- Upright output shaft of a valve actuator; two racks turn it through 90 degrees.
- Datum: valve flange face, z up, mm.
- Valve stem: 17 square, straight or diagonal, up to z 20.
- Housing: seat Ø38, z 3 to 12.5, for bearing and seal; bush Ø25, z 83.5 to 95; seal bore Ø22.5, z 95.3 to 100. The shaft goes in from below.
- Racks: module 3, 20 degrees, z 31 to 69, pitch lines 15 from the axis, teeth 5.2 thick at 16.5. 4.4 kN each, 133 Nm together.
- A stop cam between z 69.5 and 83.2 takes the full torque, always at the same angle to the teeth.
- 740 N downward, held by a 22 mm circlip above z 102.
- Top: z 120, Ø17, two flats 12 apart, 4 mm slot, M6.
- Damp air; 10,000 a year.

Everything must pass the Ø38 seat, so the foot and the ten teeth are both Ø37.5. The racks' thick teeth leave narrow gaps, so mine are cut 0.7 mm thin, and that calls for steel: C45 bar, turned, hobbed, teeth hardened, journal ground, then nickel plated.

Below the teeth the neck is Ø25, just under their Ø25.5 root, so the hob runs out freely. Above, the same teeth carry on, turned down to Ø30, as a spline for the cam. Two flats key it; half a turn makes no difference, because the shaft is the same both ways round.

The socket is a star of two 17.1 squares, 18.5 deep, with a countersunk mouth that finds the stem. An undercut at its end lets the broach's chips break off. The wall there is thinnest, Ø28.2 over Ø24, and sees 64 MPa in shear at 133 Nm.

CAD program (CadQuery, mm):

```python
"""Pinion."""

from math import acos, cos, degrees, pi, radians, sin, tan
import cadquery as cq

G14 = 13.16  # G1/4
PITCH = {5: 0.8, 6: 1, 8: 1.25, 10: 1.5, G14: 1.337}
CORE = {5: 4.2, 6: 5, 8: 6.8, 10: 8.5, G14: 11.8}  # tap drills
DRILL_POINT = 140
HEIGHT = 100
LOWER_BORE = 38
SEAL_BORE = 22.5
MODULE, TEETH, SHIFT, PRESSURE_ANGLE = 3, 10, 0.5, 20
THINNING = 0.7
PITCH_RADIUS = MODULE * TEETH / 2
TIP_RADIUS, ROOT_RADIUS = 18.75, PITCH_RADIUS - MODULE * (1.25 - SHIFT)  # the tips are shortened to pass the lower seat
TEETH_Z = (32, 69.5)
FOOT, FOOT_Z, SLEEVES, NECK, NECK_Z = 37.5, (3.5, 12.3), ((36, 13.5), (32, 17), (28.2, 22)), 25, 25  # the foot tapers off under the hob's run-out
STAR, STAR_PILOT, STAR_DEPTH, STAR_MOUTH = 17.1, 18, 18.5, 24.5  # takes the ISO 5211 square 17, straight or diagonal
STAR_RELIEF = (24, 2)  # undercut in which the broach's chips break off
SPLINE, SPLINE_Z, SPLINE_FLATS = 30, 80, 26  # the teeth run on, turned down, as the cam's spline; two flats let it on only the right way
JOURNAL, JOURNAL_Z, STEM, STEM_Z = 24.93, (82.5, 94), 22, (95, 105)
SHAFT, SHAFT_Z, FLATS, FLATS_Z, SLOT, TOP_THREAD = 17, HEIGHT + 20, 12, 109, 4, 17  # VDI/VDE 3845 shaft, 20 high
SHAFT_GROOVE = (2.5, 1.65)
SHAFT_SEAL_Z = (6, 97.8)
BAND_WALL = 1.5
BAND_GROOVE = 4.25
BAND_PLAY = 0.2
LOWER_BEARING_Z = 10.4
WASHER = 1
CLIP_GROOVE, CLIP_Z = (21, 1.3), HEIGHT + 2 * WASHER  # DIN 471, 22 x 1.2


def slope(angle):
    return tan(radians(angle))


def polar(radius, angle):
    return radius * cos(radians(angle)), radius * sin(radians(angle))


def turned(points):
    """The solid that an outline of (radius, z) sweeps about Z."""
    return cq.Workplane("XZ").polyline(points).close().revolve(360, (0, 0, 0), (0, 1, 0))


def drill_depth(size, thread):
    return round(thread + 2.2 * PITCH[size], 1)


def tapped_hole(size, thread, sink=0.3):
    """A countersunk, tapped blind hole that goes down from z = 0."""
    major, core, depth = size / 2, CORE[size] / 2, drill_depth(size, thread)
    return turned([(0, 0), (major + sink, 0), (major, -sink), (major, -thread), (core, -thread), (core, -depth), (0, -depth - core / slope(DRILL_POINT / 2))])


def groove(z, width, floor, rim):
    return turned([(floor / 2, z - width / 2), (rim / 2, z - width / 2), (rim / 2, z + width / 2), (floor / 2, z + width / 2)])


def band_seat(bore):
    return bore - BAND_PLAY - 2 * BAND_WALL


def tooth_gap(thinning=THINNING):
    """The gap between two involute teeth, about +X, from the neck up to the journal."""
    alpha = radians(PRESSURE_ANGLE)
    base, involute = PITCH_RADIUS * cos(alpha), lambda a: tan(a) - a
    at_base = (pi / 2 - 2 * SHIFT * tan(alpha) + thinning / MODULE) / TEETH - involute(alpha)
    radii = [base + (TIP_RADIUS + 0.3 - base) * (k / 6) ** 1.5 for k in range(7)]
    flank = [polar(r, degrees(at_base + involute(acos(base / r)))) for r in radii]
    root = polar(ROOT_RADIUS, 0.55 * degrees(at_base))
    return (
        cq.Workplane("XY", origin=(0, 0, NECK_Z))
        .moveTo(TIP_RADIUS + MODULE, 0)
        .lineTo(*flank[-1])
        .spline(flank[-2::-1], includeCurrent=True)
        .tangentArcPoint(root, relative=False)
        .lineTo(root[0], 0)
        .mirrorX()
        .extrude(JOURNAL_Z[0] - NECK_Z)
    )


def star_socket():
    square = (
        cq.Workplane("XY", origin=(0, 0, FOOT_Z[0]))
        .rect(STAR, STAR)
        .extrude(STAR_DEPTH)
        .edges("|Z")
        .fillet(0.6)
    )
    return square.union(square.rotate((0, 0, 0), (0, 0, 1), 45))


def pinion_outline():
    """The turned outline as (radius, z), from the foot upward."""
    return [(FOOT / 2 - 0.5, FOOT_Z[0]), (FOOT / 2, FOOT_Z[0] + 0.5), (FOOT / 2, FOOT_Z[1]), *[(d / 2, z) for d, z in SLEEVES], (NECK / 2, NECK_Z), (NECK / 2, TEETH_Z[0]),
            (TIP_RADIUS, TEETH_Z[0]), (TIP_RADIUS, TEETH_Z[1]), (SPLINE / 2, TEETH_Z[1]), (SPLINE / 2, SPLINE_Z), *[(JOURNAL / 2, z) for z in JOURNAL_Z],
            *[(STEM / 2, z) for z in STEM_Z], (SHAFT / 2, FLATS_Z - 0.5), (SHAFT / 2, SHAFT_Z - 0.8), (SHAFT / 2 - 0.8, SHAFT_Z)]


def pinion_grooves():
    """Middle, width and floor diameter of the grooves for the seals, the lower bearing and the circlip."""
    seals = [(z, SHAFT_GROOVE[0], bore - 2 * SHAFT_GROOVE[1]) for z, bore in zip(SHAFT_SEAL_Z, (LOWER_BORE, SEAL_BORE))]
    return [*seals, (LOWER_BEARING_Z, BAND_GROOVE, band_seat(LOWER_BORE)), (CLIP_Z + CLIP_GROOVE[1] / 2 - 0.1, CLIP_GROOVE[1], CLIP_GROOVE[0])]


pinion = turned([(0, FOOT_Z[0]), *pinion_outline(), (0, SHAFT_Z)])
for z, width, floor in pinion_grooves():
    pinion = pinion.cut(groove(z, width, floor, LOWER_BORE))
gap = tooth_gap()
for k in range(TEETH):
    pinion = pinion.cut(gap.rotate((0, 0, 0), (0, 0, 1), k * 360 / TEETH))
spline_flats = (
    cq.Workplane("XY", origin=(0, 0, TEETH_Z[1]))
    .rarray(1, SPLINE_FLATS + 3, 1, 2)
    .rect(SPLINE, 3)
    .extrude(JOURNAL_Z[0] - TEETH_Z[1])
)
pinion = pinion.cut(spline_flats)

# Flats, slot and thread for the indicator or a switch box
shaft_top = cq.Workplane("XY", origin=(0, 0, SHAFT_Z))
pinion = (
    pinion.cut(shaft_top.rarray(2 * FLATS, 1, 2, 1).rect(FLATS, SHAFT).extrude(FLATS_Z - SHAFT_Z))
    .cut(shaft_top.rect(SLOT, SHAFT).extrude(-SLOT))
    .cut(tapped_hole(6, TOP_THREAD).translate((0, 0, SHAFT_Z)))
)

# Star socket, with a countersunk mouth that finds the valve's stem, and an undercut at its end
pilot, top = STAR_PILOT / 2, FOOT_Z[0] + STAR_DEPTH
pinion = (
    pinion.cut(star_socket())
    .cut(turned([(0, FOOT_Z[0]), (STAR_MOUTH / 2, FOOT_Z[0]), (pilot, FOOT_Z[0] + STAR_MOUTH / 2 - pilot), (pilot, top + 1), (0, top + 1 + pilot / slope(DRILL_POINT / 2))]))
    .cut(groove(top - STAR_RELIEF[1] / 2, STAR_RELIEF[1], 0, STAR_RELIEF[0]))
)

result = pinion
```
